Six equal blades join the two plates of a backward-curved fan wheel for 4,000 m³/h at 350 Pa in damp air, which must survive 1,860 rpm and stay light enough for one fitter to lift the fan. Both plates are 2 mm aluminium 5052; the back plate is flat from 125 to 222 mm radius, and from its outer face the cover's inner face is 133 mm away at 227 mm radius, sloping to 160 mm at 146 mm radius with a 45 mm bend. The slots follow a 210 mm arc centred at x -57, y -76 mm from the wheel's axis, seen from behind, its own axis leaning 5° toward +x at the cover: 18 x 2.8 mm at ±8.25 and ±24.75° in the back plate, 18 x 3.2 mm at -12, -4.5, 3 and 11° in the cover, for 120,000 blades a year.

The blade has to turn the air, tie the plates together and add little weight. It is blanked from 2 mm aluminium 5052-H32, the plates' own alloy, so it welds to them, and weighs about 0.13 kg.

It has one radius, 210 mm, so a single pressing curves it. At the back plate it runs from 130 to 222 mm radius and ends about 25° to the tangent, swept backward. At the cover it ends at about 204 mm.

Four 16 mm tabs enter each plate, with 2 mm of play in the slots' length so that all of them can be threaded together. They are welded on the outside, which keeps beads out of the air passage. On the back plate each tab ends in an oval weld head, 21 x 8.5 mm, that covers its slot.

At 1,860 rpm the blade pulls with 0.13 kg x (195 rad/s)² x 0.17 m = 840 N, about 105 N a tab. Bending beside the welds is the greater risk and needs an overspeed test.

CAD program (FreeCAD, mm):

```python
"""Blade."""

import math
import FreeCAD as App
import Part
from FreeCAD import Vector

wheel_r, sheet = 227, 2
cover_z = -133
throat_r, throat_z, inlet_z, inlet_bend = 146, -160, -200, 45
blade_lean = 5
blade_centre, blade_r = (-57, -76), 210
blade_foot, blade_top = (-31, 28.5), (-14.5, 15)  # trailing and leading edge, in degrees of the arc
tab_angles = (-24.75, -8.25, 8.25, 24.75)
tab_length = 16
tab_head = (21, 8.5, 0.9)
cover_tabs = (-12, -4.5, 3, 11)


def polar(r, angle):
    return r * math.cos(math.radians(angle)), r * math.sin(math.radians(angle))


def outline(*corners):
    """A closed outline in the YZ plane; a third number rounds that corner."""
    points = [Vector(0, c[0], c[1]) for c in corners]
    bends = []
    for corner, before, at, after in zip(corners, points[-1:] + points[:-1], points, points[1:] + points[:1]):
        if len(corner) == 3:
            radius = corner[2]
            a, b = (before - at).normalize(), (after - at).normalize()
            half = a.getAngle(b) / 2
            start = at + a * (radius / math.tan(half))
            middle = at + (a + b).normalize() * (radius / math.sin(half) - radius)
            end = at + b * (radius / math.tan(half))
            bends.append((start, middle, end))
        else:
            bends.append((at,))
    edges = []
    for bend, following in zip(bends, bends[1:] + bends[:1]):
        if len(bend) == 3:
            edges.append(Part.Arc(*bend).toShape())
        edges.append(Part.makeLine(bend[-1], following[0]))
    return Part.Face(Part.Wire(edges))


def box_plan(x0, x1, y0, y1, radius):
    return outline((x0, y0, radius), (x1, y0, radius), (x1, y1, radius), (x0, y1, radius))


# the space under the upper face of the cover plate
cover = outline(
    (throat_r, inlet_z), (throat_r, throat_z, inlet_bend), (wheel_r, cover_z, 5), (wheel_r, inlet_z)
).revolve(Vector(0, 0, 0), Vector(0, 0, 1), 360)
blade_axis = App.Placement(Vector(*blade_centre, -sheet / 2), App.Rotation(Vector(0, 1, 0), -blade_lean))


def on_blade(angle):
    """A place on the blade's arc at z = 0, with x along the arc, toward the trailing edge."""
    (x, y), (cos, sin) = polar(blade_r, angle), polar(1, blade_lean)
    at = Vector(blade_centre[0] + (x - sheet / 2 * sin) / cos, blade_centre[1] + y, 0)
    return App.Placement(at, App.Rotation(Vector(0, 0, 1), angle - 90))


def on_cover(angle, past=0):
    """The y and z at which the blade's outer face meets the cover plate."""
    x, y = polar(blade_r + sheet / 2, angle)
    way = Part.makeLine(blade_axis.multVec(Vector(x, y, 0)), blade_axis.multVec(Vector(x, y, -wheel_r)))
    hit = max((v.Point for v in way.common(cover).Vertexes), key=lambda p: p.z)
    return hit.y, hit.z - past


# The blade without its weld heads. Its back tabs are blanked 4 mm proud of the plate and melt into the heads; the 0.2 mm here only joins the two.
proud = 0.2
half = math.degrees(tab_length / 2 / blade_r)
top_points = [Vector(0, *on_cover(blade_top[0] + (blade_top[1] - blade_top[0]) * k / 8)) for k in range(9)]
top = Part.BSplineCurve()
top.interpolate(top_points)
trailing, leading = [Vector(0, on_blade(a).Base.y, -sheet) for a in blade_foot]
sides = Part.makePolygon([top_points[-1], leading, trailing, top_points[0]])
plan = Part.Face(Part.Wire([top.toShape()] + sides.Edges))

tabs = []
for a in tab_angles:
    tabs.append(box_plan(on_blade(a - half).Base.y, on_blade(a + half).Base.y, -3 * sheet, proud, 1))
for a in cover_tabs:
    tabs.append(outline(
        on_cover(a - half, -3),
        on_cover(a + half, -3),
        (*on_cover(a + half, sheet + 2.5), 1),
        (*on_cover(a - half, sheet + 2.5), 1),
    ))

across = Vector(wheel_r, 0, 0)
blade = plan.extrude(across).multiFuse([tab.extrude(across) for tab in tabs])

ring = Part.makeCylinder(blade_r + sheet / 2, wheel_r + 40, Vector(0, 0, -wheel_r)).cut(
    Part.makeCylinder(blade_r - sheet / 2, wheel_r + 40, Vector(0, 0, -wheel_r))
)
# half a turn keeps the seam of the ring away from the blade
ring.Placement = blade_axis * App.Placement(Vector(0, 0, 0), App.Rotation(Vector(0, 0, 1), 180))
blade = blade.common(ring).removeSplitter()

# each tab is welded over to an oval head with a crater at its outer end
end_x, end_r = (tab_head[0] - tab_head[1]) / 2, tab_head[1] / 2
oval = Part.Wire([
    Part.makeLine(Vector(-end_x, -end_r, 0), Vector(end_x, -end_r, 0)),
    Part.Arc(Vector(end_x, -end_r, 0), Vector(end_x + end_r, 0, 0), Vector(end_x, end_r, 0)).toShape(),
    Part.makeLine(Vector(end_x, end_r, 0), Vector(-end_x, end_r, 0)),
    Part.Arc(Vector(-end_x, end_r, 0), Vector(-end_x - end_r, 0, 0), Vector(-end_x, -end_r, 0)).toShape(),
])
head = Part.Face(oval).extrude(Vector(0, 0, tab_head[2]))
head = head.makeFillet(0.8, [e for e in head.Edges if e.BoundBox.ZMin > tab_head[2] / 2])
head = head.cut(Part.makeSphere(5, Vector(end_x, 0, tab_head[2] + 4.5)))

result = blade.multiFuse([head.transformed(on_blade(a).toMatrix()) for a in tab_angles]).removeSplitter()
Part.show(result)
```
